Grippers are bolted to the end of a small robot arm through this part, which is driven by the last reducer.

- Tool side: ISO 9409-1-31.5-4-M5, that is four M5 on a 31.5 mm circle, 40 mm outer and 20 mm inner centring, and a 5 mm pin hole on the same circle.
- Reducer side: output flange 32 mm in diameter with six M3 threads on a 14 mm circle. A 3 mm pin, ISO 2338 of unhardened steel, stands 3.5 mm out of it, 12.5 mm off the axis.
- The tool face lies 12 mm in front of the reducer's output face.
- Behind the output face, the reducer's fixed body begins 3 mm back.
- Loads: 5 kg of tool and work, 18 N m about the axis, 23 N m of tilt.
- Tools are changed often, by pupils.
- The arm needs a visible zero mark here.
- 120 a year.

Pupils will screw tools on and off this face for years, into threads only 7.5 mm deep. That speaks for steel, so I use C45, turned from both ends and zinc plated with the fits masked.

The 20 mm centring bore is 8 mm deep and leaves a 4 mm web. The six M3 screws go through that web, and their heads sit inside the bore, below the tool face.

At the back, a 2 mm recess centres on the 32 mm output. Its rim stays 1 mm clear of the reducer's fixed body. The reducer's pin enters a slot that points at the axis, so recess and pin can't fight over position. If the screws slipped, 18 N m would put 1.4 kN on the pin, about 200 MPa of shear. The unhardened pin can yield at that. It must be changed for a hardened one of the same size, ISO 8734, 3 x 8 mm, before the reducer is fitted.

A 4 mm notch in the rim takes a gauge blade for setting the zero.

CAD program (FreeCAD, mm):

```python
"""Tool flange. ISO 9409-1-31.5-4-M5."""

import math
import FreeCAD as App
import Part
from FreeCAD import Vector

WRIST = 82
SIZE_14 = dict(seat=19, thick=6, out=32, out_circle=14, out_count=6, pin=3, pin_circle=25)
OUT_RECESS = 2          # depth of the H7 recess that takes an output flange
ADAPTER_14 = 14
TILT_NOSE = 31
OUTPUT_6 = TILT_NOSE + ADAPTER_14 + SIZE_14["thick"] + SIZE_14["seat"]
WEB_6 = 4
NOTCH, NOTCH_FROM = 4, {1: 108.5, 4: 51.5, 6: (32.5, 17.5)}
TOOL_PILOT, TOOL_CIRCLE, TOOL_BORE, TOOL_PIN = 40, 31.5, 20, 5
PITCH = {2.5: 0.45, 3: 0.5, 4: 0.7, 5: 0.8, 6: 1, 8: 1.25, 10: 1.5, 12: 1.75, 16: 2}
TAP_DRILL = {3: 2.5, 4: 3.3, 5: 4.2, 6: 5, 8: 6.8, 10: 8.5, 12: 10.2, 16: 14}
CLEARANCE = {3: 3.4, 4: 4.5, 5: 5.5, 6: 6.6, 8: 9, 10: 11, 12: 13.5}
DRILL_POINT = 0.5 / math.tan(math.radians(70))
LEAD_IN = 0.5
DOWEL_PLAY, DOWEL_LEAD_IN = 0.03, 0.3     # a dowel in a slot: across it, and the chamfer of its mouth
CENTRE = Vector(0, 0, 0)
AXIS = Vector(0, 0, 1)


def polar(radius, angle):
    return radius * math.cos(math.radians(angle)), radius * math.sin(math.radians(angle))


def ring(circle, count):
    """A bolt circle; it straddles angle 0."""
    return [polar(circle / 2, 180 / count + 360 * k / count) for k in range(count)]


def turned(profile, angle=360):
    """A profile of (radius, height) turned about Z."""
    points = [Vector(r, 0, z) for r, z in profile]
    return Part.Face(Part.makePolygon(points + points[:1])).revolve(CENTRE, AXIS, angle)


def drilled(level, points, d, depth):
    """Plain holes, upward from level."""
    return [Part.makeCylinder(d / 2, depth, Vector(x, y, level)) for x, y in points]


def tapped(level, points, m, depth):
    """Metric coarse threads; a blind one is drilled three pitches deeper."""
    core, deep = TAP_DRILL[m], depth + 3 * PITCH[m]
    cutter = turned([(0, 0), (m / 2, 0), (m / 2, -depth), (core / 2, -depth), (core / 2, -deep),
                     (0, -deep - core * DRILL_POINT)])
    return [cutter.translated(Vector(x, y, level)) for x, y in points]


def reamed(level, points, d, depth):
    """H7 holes for dowels."""
    core, deep = d - 0.2, depth + 1
    cutter = turned([(0, 0), (d / 2 + 0.3, 0), (d / 2, -0.3), (d / 2, -depth), (core / 2, -depth),
                     (core / 2, -deep), (0, -deep - core * DRILL_POINT)])
    return [cutter.translated(Vector(x, y, level)) for x, y in points]


def dowel_slot(level, radius, d, depth, end_play):
    """Takes a dowel that only clocks. It points at the pilot that centres, so that both go in whatever their distance scatters."""
    r, c = (d + DOWEL_PLAY) / 2, DOWEL_LEAD_IN
    flank = [(r + c, 0), (r, c), (r, depth)]
    section = [Vector(-end_play, u, v) for u, v in flank + [(-u, v) for u, v in flank[::-1]]]
    middle = Part.Face(Part.makePolygon(section + section[:1])).extrude(Vector(2 * end_play, 0, 0))
    half = turned([(0, 0), *flank, (0, depth)], 180)
    ends = [half.rotated(CENTRE, AXIS, -90 * s).translated(Vector(s * end_play, 0, 0)) for s in (-1, 1)]
    return middle.fuse(ends).removeSplitter().translated(Vector(radius, 0, level))


def notch(level, start, angle, depth=NOTCH):
    """A zero notch, from the radius start out through the rim."""
    block = Part.makeBox(12, NOTCH, depth, Vector(start, -NOTCH / 2, level - depth))
    upright = [e for e in block.Edges if abs(e.CenterOfMass.z - (level - depth / 2)) < 1e-6]
    return block.makeFillet(1.7, upright).rotated(CENTRE, AXIS, angle)


def tool_flange_profile():
    """z = 0 is the reducer's output face; the tool lies toward +Z."""
    face, r, back, bore_r, c = WRIST - OUTPUT_6, TOOL_PILOT / 2, SIZE_14["out"] / 2, TOOL_BORE / 2, LEAD_IN
    return [(2.5, 0), (back, 0), (back, c - OUT_RECESS), (back + c, -OUT_RECESS), (r - c, -OUT_RECESS), (r, c - OUT_RECESS), (r, face - c), (r - c, face),
            (bore_r + c, face), (bore_r, face - c), (bore_r, WEB_6), (2.5, WEB_6)]


face = WRIST - OUTPUT_6
flange = turned(tool_flange_profile())
flange = flange.cut(tapped(face, ring(TOOL_CIRCLE, 4), 5, 7.5))
flange = flange.cut(reamed(face, [polar(TOOL_CIRCLE / 2, 90)], TOOL_PIN, 6))
flange = flange.cut(notch(face, NOTCH_FROM[6][1], -90))
flange = flange.cut(drilled(0, ring(SIZE_14["out_circle"], SIZE_14["out_count"]), CLEARANCE[3], WEB_6))
flange = flange.cut(dowel_slot(0, SIZE_14["pin_circle"] / 2, SIZE_14["pin"], 3.7, end_play=0.2))

result = flange
Part.show(result)
```
